Design the shaft that takes torque from a chain wheel, through a trough's end wall, into a paddle rotor. Distances run outward from the wall's outer face.

- Rotor socket: 62 mm square, corner radius 11.5 mm, from -105 to -35, with an M16 cross bolt at -80. The rotor must lift out once the shaft is withdrawn outward.
- Rubber wiper and 80 mm lip seals: between -11 and 28, pushed on from outside.
- Bearing ring: 70 mm bore, 30.8 to 105.4. It must be clamped endwise, as it takes the rotor's thrust.
- Wheel hub: 60 mm hexagon bore, corner radius 5.5 mm, from 105.4 to 151, its inner face against the ring, held by a disc and an M12 bolt.

Torque is 5,700 N m either way, 6,950 N m in a stall. The chain pulls 28 kN at 113, and 34 kN in a stall. Gritty slurry reaches the seals. 300 a year.

From the seal track outward every diameter steps down, so seals, bearing and hub all slide on from outside. The shaft is one piece of 42CrMo4, 255 mm long, with no weld in the torque path.

A 61.9 mm square fits the socket. Next comes the 80 mm seal track, induction hardened and ground against grit, with a 4 mm taper at its outer end so that the seal lips aren't cut. The track ends at 30.8 as the bearing's shoulder.

The 70 mm seat stops at 103.4, 2 mm inside the ring's end, and the shaft ends 1 mm inside the hub. So the end bolt presses the hub on the ring and the ring on the shoulder.

The hexagon, 59.9 mm across flats with rounded corners, passes through the bearing's bore. Its torsional stress is about 5.3 T/d³, or 140 MPa, and 170 MPa in a stall, which is modest for this steel. The root of each step has a 1 mm fillet.

The part in CadQuery (millimetres):

```python
"""Drive stub."""

import math

import cadquery as cq

HALF = 608
END_T = 10
OUTSIDE = HALF + END_T
TUBE_HALF = 513
SOCKET_L = 70
SQUARE = 62
SQUARE_R = 12
SQUARE_PLAY = 0.1
CROSS_AT = 25
FLOAT = 5
SHAFT_D, SHAFT_FIT, TRACK_D, LEAD_IN, STUB_FILLET, HEX_AF, HEX_R, HEX_PLAY, END_TAP = 70, 0.03, 80, (2.25, 4), 1, 60, 6, 0.1, 26
HOUSING_T = 44
RING_Z = (-13.2, 61.4)
HUB_END = 151
M16 = 17.5
SOCKET_AT = TUBE_HALF - OUTSIDE
TRACK_Z = SOCKET_AT + SOCKET_L + FLOAT, HOUSING_T + RING_Z[0]
RING_END = HOUSING_T + RING_Z[1]
HEX_AT = RING_END - 2
DRIVE_TO = HUB_END - 1


def edges_within(r, z):
    """Selects the edges lying at height z, no further than r from the axis in x and y."""
    return cq.selectors.BoxSelector((-r, -r, z - 0.1), (r, r, z + 0.1), boundingbox=True)


def square(play=0):
    """The section of a stub's end, or with play that of its socket."""
    side = SQUARE - SQUARE_PLAY + play
    return cq.Sketch().rect(side, side).vertices().fillet(SQUARE_R - 5 * play).reset()


def stub(end, cross_hole):
    """One piece: a square for the rotor, a hardened track for the seals with its lead-in, and the bearing's seat."""
    track, seat = (TRACK_D - SHAFT_FIT) / 2, (SHAFT_D - SHAFT_FIT) / 2
    shaft = (
        cq.Workplane("XZ")
        .polyline([(0, TRACK_Z[0]), (track, TRACK_Z[0]), (track, TRACK_Z[1] - LEAD_IN[1]), (track - LEAD_IN[0], TRACK_Z[1]),
                   (seat, TRACK_Z[1]), (seat, end - 1), (seat - 1, end), (0, end)])
        .close()
        .revolve(360, (0, 0, 0), (0, 1, 0))
        .edges(edges_within(seat + 1, TRACK_Z[1]))
        .fillet(STUB_FILLET)
    )
    socket_end = cq.Workplane("XY", origin=(0, 0, SOCKET_AT)).placeSketch(square()).extrude(SOCKET_L + FLOAT)
    shaft = (
        shaft.union(socket_end)
        .edges(edges_within(SQUARE / 2 + 1, TRACK_Z[0]))
        .fillet(STUB_FILLET)
        .faces("<Z")
        .edges()
        .chamfer(1)
    )
    cross = cq.Workplane("YZ", origin=(0, 0, SOCKET_AT + CROSS_AT)).circle(cross_hole / 2).extrude(SQUARE, both=True)
    end_face = cq.Workplane("XY", origin=(0, 0, end))
    return (
        shaft.cut(cross)
        .cut(end_face.circle(6).extrude(-END_TAP))
        .cut(end_face.circle(5.1).extrude(-(END_TAP + 6)))
    )


def drive_hexagon(play=0):
    """The section of the drive stub's outer end, or with play that of the hub's bore."""
    corner = (HEX_AF - HEX_PLAY + play) / 2 / math.cos(math.pi / 6)
    return cq.Sketch().regularPolygon(corner, 6, angle=30).vertices().fillet(HEX_R - 5 * play).reset()


hex_plane = cq.Workplane("XY", origin=(0, 0, HEX_AT))
hexagon = hex_plane.placeSketch(drive_hexagon()).extrude(DRIVE_TO - HEX_AT)
around_hexagon = hex_plane.circle(SHAFT_D).extrude(DRIVE_TO - HEX_AT).cut(hexagon)

result = (
    stub(DRIVE_TO, M16)
    .cut(around_hexagon)
    .edges(edges_within(SHAFT_D / 2 - 0.5, HEX_AT))
    .fillet(STUB_FILLET)
)
```
